When an arm of our robot overruns its horizontal travel, something has to meet the stop on the beam. Please design that arm-side piece, one design for both arms, which are mirror images.

Datum: the arm plate's inner face, at the piece's mid-height. Two M8 screws come through the plate at y ±23. The beam's top is 13 below mid-height, from 28 to 103 out. The stop's middle line is 76 out and its top is 7 above mid-height, and a 20 mm urethane buffer with an M6 stud must meet it, moving along y.

A limit switch, 5 thick and held by one M3 screw, rides on the outer end. Its target stands 103 out, and the gap should be 1 to 3.

An arm of 36 kg arrives at up to 1 m/s. If the buffer gives 10 mm, that peaks near 3.6 kN. 1,000 a year.

It is a short cantilever hit from the side, so it is widest at the root. The 20 mm plate is 64 mm wide there and tapers to 24 at 60 mm out. The blow, 76 mm out, gives 3,600 x 76 x 6/(20 x 64²) = 20 MPa at the root and 30 MPa where the taper ends. The root also spreads the M8 screws: 274 N m over 55 mm is 5 kN on one of them.

Centred on mid-height, the plate clears the beam by 3 mm, and the stop meets all but the top 3 mm of the buffer. A length of 96 mm leaves the switch 2 mm from its target, the middle of the range. At 97 mm the gap would be 1 mm, the least allowed, with nothing left for tolerances: a piece slightly long, or a beam slightly narrow, would miss it, and the switch could strike its target.

Only one side has the buffer's thread. The outline is symmetrical, so the piece is turned over for the other arm.

The laser cuts that outline from 6061-T6. The root is then faced square, because it sets the direction of the whole piece, and its threads are cut in the same clamping.

The part in FreeCAD (millimetres):

```python
"""Kick striker. Stands out from the arm plate's inner face at x = 0, with a buffer on its side and a switch on its tip. It is turned over for the other arm."""

import FreeCAD as App
import Part
from FreeCAD import Vector

RIGHT = Vector(1, 0, 0)
LEFT = Vector(-1, 0, 0)
BACK = Vector(0, 1, 0)
UP = Vector(0, 0, 1)
BOTH = (-1, 1)
THREADS = {3: (0.5, 3.4, 5.5, 6.5, 2.5), 4: (0.7, 4.5, 7, 8, 3), 5: (0.8, 5.5, 8.5, 9.5, 4), 6: (1, 6.6, 10, 11, 5), 8: (1.25, 9, 13, 15, 6),
           10: (1.5, 11, 16, 18, 8), 12: (1.75, 13.5, 18, 20, 10), 20: (2.5, 22, 30, 33, 17)}
GUIDES = {15: dict(w=15, h=15, waist=11, m=4, hole=4.5, head=7.5, sink=5.3, top=28, gap=4.3, wide=34, long=61.4, steel=39.4, along=26, across=26, deep=5),
          20: dict(w=20, h=17.5, waist=14.6, m=5, hole=6, head=9.5, sink=8.5, top=30, gap=4.6, wide=44, long=77.5, steel=50.5, along=36, across=32, deep=6)}
BUFFERS, BUFFER_STUD = {15: (20, 4), 20: (25, 6), 30: (30, 8)}, 10  # urethane buffers by diameter: length, thread
KICK_STOP_X = -48
ARM_T = 20
ARM_X = GUIDES[15]["top"] + ARM_T
KICK_STRIKER_L = 96  # leaves the switch 2 from its target
KICK_STRIKER_W = (64, 24)
KICK_STRIKER_T = 20
KICK_STRIKER_PITCH = 46


def holes(shape, points, axis, d, depth):
    """Plain holes from points on a face that looks along axis."""
    return shape.cut([Part.makeCylinder(d / 2, depth, Vector(*p), axis * -1) for p in points])


def tap_drill(m):
    return round(m - THREADS[m][0] + 0.01, 1)


def tapped(shape, points, axis, m, depth, blind=False):
    shape = holes(shape, points, axis, m, depth)
    if blind:
        shape = holes(shape, points, axis, tap_drill(m), depth + 3 * THREADS[m][0])
    return shape


def buffer_holes(shape, points, axis, d):
    return tapped(shape, points, axis, BUFFERS[d][1], BUFFER_STUD + 1, blind=True)


def plate(corners, thickness):
    """A plate centred on z = 0, through corners (u, v) or (u, v, radius)."""
    points = [Vector(c[0], c[1], -thickness / 2) for c in corners]
    shape = Part.Face(Part.makePolygon(points + points[:1])).extrude(UP * thickness)
    for c in corners:
        if len(c) > 2:
            corner = Vector(c[0], c[1], 0)
            shape = shape.makeFillet(c[2], [e for e in shape.Edges if e.CenterOfMass.distanceToPoint(corner) < 0.001])
    return shape


KICK_BUFFER = (KICK_STOP_X - ARM_X + ARM_T, KICK_STRIKER_W[1] / 2, 0)

root, tip = [w / 2 for w in KICK_STRIKER_W]
side = [(0, root), (-22, root, 6), (KICK_BUFFER[0] + 16, tip, 10), (-KICK_STRIKER_L, tip, 2)]
striker = plate(side + [(c[0], -c[1], *c[2:]) for c in side[::-1]], KICK_STRIKER_T)
striker = tapped(striker, [(0, j * KICK_STRIKER_PITCH / 2, 0) for j in BOTH], RIGHT, 8, 15, blind=True)
striker = tapped(striker, [(-KICK_STRIKER_L, 0, 0)], LEFT, 3, 7, blind=True)
striker = buffer_holes(striker, [KICK_BUFFER], BACK, 20)

result = striker
Part.show(result)
```
